Two of these plates press a row of eleven battery cells between them with 2.6 kN as fitted, and harder as the cells swell. They also fasten the row to the case. The cells are 148 mm wide.

Datum: the middle of the plate's cell side, at the top of the steel beam it stands on.
- Two bands, 1 x 20 mm, run round both plates. They must clear the film on the row's sides, which is 150 mm across.
- M6 x 100 bolts go down into nuts in the beam, 12 mm out from the cell side and ±65 mm across. Allow a millimetre or two of error along the row.
- A terminal block 19 mm high stands on top, and its top must be at 109 mm. Two M4 posts hold it, 10 mm out and ±10 mm across.
- A circuit board's M3 posts enter the outer face at ±38 mm, 7 and 83 mm up.

The two rows stand side by side, 155 mm between centres. We make 400,000 plates a year.

Everything but the small screw holes runs straight up the plate, so I saw it from an aluminium extrusion. The height is 109 - 19 = 90 mm.

The bands pull at the plate's edges while the cells push over its width, so it bends. A section 20 mm deep with 3 mm skins and 8 mm webs is stiff and light. The skins over the outer chambers are worst loaded: 0.45 kN x 8 mm / 135 mm³ is 27 MPa, plus 7 MPa of overall bending. 6063-T6 yields at about 170 MPa, five times that, so the push of the swollen cells must stay below 13 kN.

At 151 mm wide, it holds the bands 0.5 mm off the film. The outer corners have a 10 mm radius, so the bands aren't kinked.

The row bolts pass through extruded slots, 14 x 6.6 mm. These save drilling 90 mm deep and allow at least 2 mm of error along the row. The webs lie where the M4 and M3 holes are tapped, so each thread has solid metal round it.

CAD program (build123d, mm):

```python
"""End plate."""

from build123d import *

m6_hole = 6.6
cell_w = 148
end_t, end_w, end_h, end_r, end_wall = 20, cell_w + 3, 90, 10, 3  # holds the bands 0.5 off the film on the row's sides
bolt_y = 65
block_screw_y = 10
web_w = 8
board_holes = 38


def level(z):
    return Plane.XY.offset(z)


def drill(places, d, z0, z1, taper=0):
    with BuildSketch(level(z0)) as holes:
        with Locations(*places):
            Circle(d / 2)
    extrude(holes.sketch, z1 - z0, taper=taper, mode=Mode.SUBTRACT)


def end_section():
    webs = [-bolt_y + 3, -board_holes, -block_screw_y, block_screw_y, board_holes, bolt_y - 3]
    with BuildSketch() as s:
        Rectangle(end_t, end_w, align=(Align.MIN, Align.CENTER))
        fillet(s.vertices().group_by(Axis.X)[-1], end_r)
        fillet(s.vertices().group_by(Axis.X)[0], 0.5)
        for y0, y1 in zip(webs, webs[1:]):
            with Locations((end_t / 2, (y0 + y1) / 2)):
                RectangleRounded(end_t - 2 * end_wall, y1 - y0 - web_w, 2, mode=Mode.SUBTRACT)
        with GridLocations(0, 2 * bolt_y, 1, 2), Locations((end_t / 2, 0)):
            SlotOverall(end_t - 2 * end_wall, m6_hole, mode=Mode.SUBTRACT)
    return s.sketch


board_screws = [(x, y) for x in (-board_holes, board_holes) for y in (-board_holes, board_holes)]

with BuildPart() as p:
    extrude(end_section(), end_h)
    drill([(end_t / 2, y) for y in (-block_screw_y, block_screw_y)], 4, end_h - 10, end_h)
    with BuildSketch(Plane.YZ.offset(end_t)), Locations((0, end_h / 2)), Locations(*board_screws):
        Circle(1.5)
    extrude(amount=-8, mode=Mode.SUBTRACT)

result = p.part
```
